The job: hold a small floodlight at the tip of each arm of a camera fork, and close the arm's end.

- The arm's end face is 19 mm wide and 70 mm high, with a 16 mm bevel at 45 degrees on its two outer corners. It may be threaded.
- A wire channel opens in that face, from 2 to 13 mm from the inner side and from 4 mm below to 16 mm above mid-height. It is later filled with silicone.
- The camera head turns 1 mm inboard of the arm's inner side.
- The crawler's bow is 20 mm ahead of the end face, and the lamp should stay behind it.
- Lamp: a round-ended board of 27 x 12 mm with two 2 W LEDs, a reflector, and a round-ended window of 28.8 x 13.8 x 2 mm. Board to window front takes 10 mm.
- The LEDs' heat must get out to air or water.
- IP68. Two per camera, 240 a year.

With 4 W behind a small window, the housing has to be the heat sink, so it is milled from 6061-T6 and anodised. The board is taped straight onto the pocket's floor.

The section repeats the arm's end, bevels included, so nothing reaches toward the turning head. It is 13 mm long: 0.8 mm of recess that shields the glass, 10 mm of lamp, and 2.2 mm of floor. That keeps it 7 mm behind the bow.

The pocket has two steps. The upper one, 2 mm deep, seats the window on a ledge, where it is bonded; the lower one is 0.7 mm smaller all round and takes reflector and board. A 5.5 mm hole in the floor leads the wires into the arm's channel.

The lamp lies 9.5 mm from the inner side, which leaves 2.5 mm of metal on both sides of the window. Two M2.5 screws above and below it hold the cap, bedded in the silicone that seals the wires.

The part in CadQuery (millimetres):

```python
"""Lamp cap, drawn in place on the arm at +y: the arm's end face lies at x = 364, its inner side at y = 29 and its mid-height at z = 0; x points to the bow."""

import cadquery as cq

SIDES = (-1, 1)
CLEAR = {2: 2.4, 2.5: 2.9, 3: 3.4, 4: 4.5, 5: 5.5, 6: 6.6, 8: 9}
COUNTERBORE = {2.5: 5.2, 3: 6.2, 4: 7.8, 5: 9.5, 6: 11}
FORK_X = (224, 364)
FORK_W = 48
FORK_H = 35
FORK_SIDE = 19
FORK_GAP = 29
LAMP_CAP_L = 13
FORK_LAMP_Y = 38.5
CAP_SCREW_Z = 21.5
LAMP_L = 29
LAMP_W = 14
LAMP_DEPTH = 10
CAP_RECESS = (32, 15.8, 7.89, 0.8)


def across_x(x, y=0):
    """A sketch plane that reads (y, z)."""
    return cq.Workplane("YZ", origin=(x, y, 0))


def panel(length, width, radius):
    """A rounded panel, its length along z."""
    return cq.Sketch().rect(width, length).vertices().fillet(radius)


def fork_section(y0, y1):
    """The part between two widths of the fork's eight-sided section."""
    a, b = FORK_W - (FORK_H - FORK_SIDE), FORK_SIDE
    return [(y0, -FORK_H), (a, -FORK_H), (y1, -b), (y1, b), (a, FORK_H), (y0, FORK_H)]


CAP_HOLES = [(0, s * CAP_SCREW_Z) for s in SIDES]
CAP_END = across_x(FORK_X[1] + LAMP_CAP_L, FORK_LAMP_Y)
FORK_LAMP = across_x(FORK_X[1] + LAMP_CAP_L - CAP_RECESS[3], FORK_LAMP_Y)

length, width, radius, depth = CAP_RECESS

result = (
    across_x(FORK_X[1])
    .polyline(fork_section(FORK_GAP, FORK_W))
    .close()
    .extrude(LAMP_CAP_L)
    .faces(">X")
    .edges()
    .chamfer(1.2)
)

lamp_recess = FORK_LAMP.placeSketch(panel(length, width, radius)).extrude(depth)
lamp_rim = FORK_LAMP.placeSketch(panel(LAMP_L, LAMP_W, LAMP_W / 2 - 0.01)).extrude(-2)
lamp_pocket = FORK_LAMP.placeSketch(
    panel(LAMP_L - 1.4, LAMP_W - 1.4, LAMP_W / 2 - 0.71)
).extrude(-LAMP_DEPTH)
lamp_bore = FORK_LAMP.circle(5.5 / 2).extrude(-LAMP_CAP_L)

result = (
    result.cut(lamp_recess)
    .cut(lamp_rim)
    .cut(lamp_pocket)
    .cut(lamp_bore)
    .copyWorkplane(CAP_END)
    .pushPoints(CAP_HOLES)
    .cboreHole(CLEAR[2.5], COUNTERBORE[2.5], 2)
)
```
